Two uprights that carry the shelves of a serving robot stand on the ends of this beam, which passes their load to the chassis below. Measured from the beam's middle and the chassis' support faces, it rests on two aluminium bars 12.7 × 31.75 mm at 66 mm to each side, with two M6 threads each, and on plastic frames at 113 mm, with two holes each for 4.8 mm tapping screws, all 18 mm apart fore and aft; the uprights' cast feet bolt flat against its ends at 224 mm, and a deck 70 mm up stands on M4 pillars at 164 mm. Electronics begin 39 mm behind its centreline, and the uprights twist it with 38 N m in all at rest and up to 175 N m at a door step; 2,000 a year.

The load is mainly torsion, half from each end. A closed tube of 54 × 30 mm with 2.5 mm walls encloses about 1,350 mm², so 88 N m gives a shear of 88,000/(2 × 1,350 × 2.5) = 13 MPa. An open channel of the same wall would see hundreds.

The hard place is where the twist leaves through screws in the floor. The floor is therefore 5 mm thick, at an estimated 120 MPa against a yield of 170. At 2.5 mm the bending stress would be four times that.

An extrusion die pays at this volume, and puts the uneven walls and a screw port in each corner into the profile. The ports are tapped M6, 18 mm deep, for the cast feet, so the ends need no welded plates. Each floor screw has an 11.5 mm hole above it in the top wall for head and driver; the pillar screws have theirs in the floor. The bar is 30 mm high, which leaves 40 mm for the pillars.

The model, in FreeCAD:

```python
"""Crossbar. x runs along it, y ahead, z up from its mid-height, so the support faces lie at z = -15. CROSSBAR_Y is its place in the robot, and is taken off again for the holes."""

import FreeCAD as App
import Part
from FreeCAD import Vector

FREE = {3: 3.4, 3.5: 3.9, 4: 4.5, 4.8: 5.5, 5: 5.5, 6: 6.6, 10: 10.5}  # clearance holes, ISO 273
SIDES = (1, -1)  # right, left
CELL_IN = 224
CROSSBAR, CROSSBAR_WALL, CROSSBAR_Y, PORT_R = (54, 30), 2.5, 141, 5.5
CROSSBAR_FLOOR, FLOOR_FILLET = 5, 1.5  # its bottom wall passes the uprights' twist to the aluminium bars and plastic frames below
PORT_THREAD, DRIVER_HOLE = 18, 11.5
CROSSBAR_PORTS = [(s * (CROSSBAR[0] / 2 - PORT_R), t * (CROSSBAR[1] / 2 - PORT_R)) for s in SIDES for t in SIDES]
CROSSBAR_ROWS = [CROSSBAR_Y + s * 9 for s in SIDES]
SUPPORT_X = 66
DECK_SPACER_X = 164
SIDE_X = 113


def peg(at, way, d, length):
    """A round boss, pin or hole."""
    return Part.makeCylinder(d / 2, length, Vector(*at), Vector(*way))


SIDE_BAR_HOLES = [(s * SIDE_X, y) for s in SIDES for y in CROSSBAR_ROWS]
SUPPORT_HOLES = [(s * SUPPORT_X, y) for s in SIDES for y in CROSSBAR_ROWS]
DECK_SPACERS = [(s * DECK_SPACER_X, CROSSBAR_Y) for s in SIDES]


def long_edges(shape):
    """The edges that run the whole length of the bar."""
    return [e for e in shape.Edges if e.BoundBox.XLength > CELL_IN]


def crossbar_tube():
    """A tube with a thick floor, and a screw port in each corner."""
    floor = CROSSBAR_FLOOR - CROSSBAR[1] / 2
    length = 2 * CELL_IN
    tube = Part.makeBox(length, *CROSSBAR, Vector(-CELL_IN, -CROSSBAR[0] / 2, -CROSSBAR[1] / 2))
    tube = tube.makeFillet(PORT_R, long_edges(tube))
    width = CROSSBAR[0] - 2 * CROSSBAR_WALL
    tube = tube.cut(Part.makeBox(length, width, CROSSBAR[1] - CROSSBAR_WALL - CROSSBAR_FLOOR, Vector(-CELL_IN, -width / 2, floor)))
    start, along = Vector(-CELL_IN, 0, 0), Vector(1, 0, 0)
    for y, z in CROSSBAR_PORTS:
        # the slot of each port opens towards the middle of the tube
        inward = App.Rotation(Vector(0, 0, 1), Vector(0, -y / abs(y), -z / abs(z)))
        place = App.Placement(Vector(0, y, z), inward).toMatrix()
        port = Part.makeCylinder(PORT_R - 0.2, length, start, along)
        bore = Part.makeCylinder(2.5, length, start, along)
        slot = Part.makeBox(length, 2.2, 7, Vector(-CELL_IN, -1.1, 0))
        tube = tube.fuse(port.transformed(place))
        tube = tube.cut(bore.transformed(place)).cut(slot.transformed(place))
    tube = tube.removeSplitter()
    middle = Vector(0, 0, floor)
    corners = sorted(long_edges(tube), key=lambda e: e.CenterOfMass.distanceToPoint(middle))[:2]
    return tube.makeFillet(FLOOR_FILLET, corners)


def crossbar_holes():
    """Each screw clamps one wall; a wider hole in the other wall lets screw and driver in."""
    return [((x, y - CROSSBAR_Y, s * CROSSBAR[1] / 2), (0, 0, -s), size, CROSSBAR_WALL if s > 0 else CROSSBAR_FLOOR)
            for d, wall, holes in ((6, -1, SUPPORT_HOLES), (4.8, -1, SIDE_BAR_HOLES), (4, 1, DECK_SPACERS))
            for s, size in ((wall, FREE[d]), (-wall, DRIVER_HOLE)) for x, y in holes]


bar = crossbar_tube()
bar = bar.cut([peg((s * CELL_IN, *port), (-s, 0, 0), 6, PORT_THREAD) for s in SIDES for port in CROSSBAR_PORTS])
bar = bar.cut([peg(*hole) for hole in crossbar_holes()])

result = bar.removeSplitter()
Part.show(result)
```
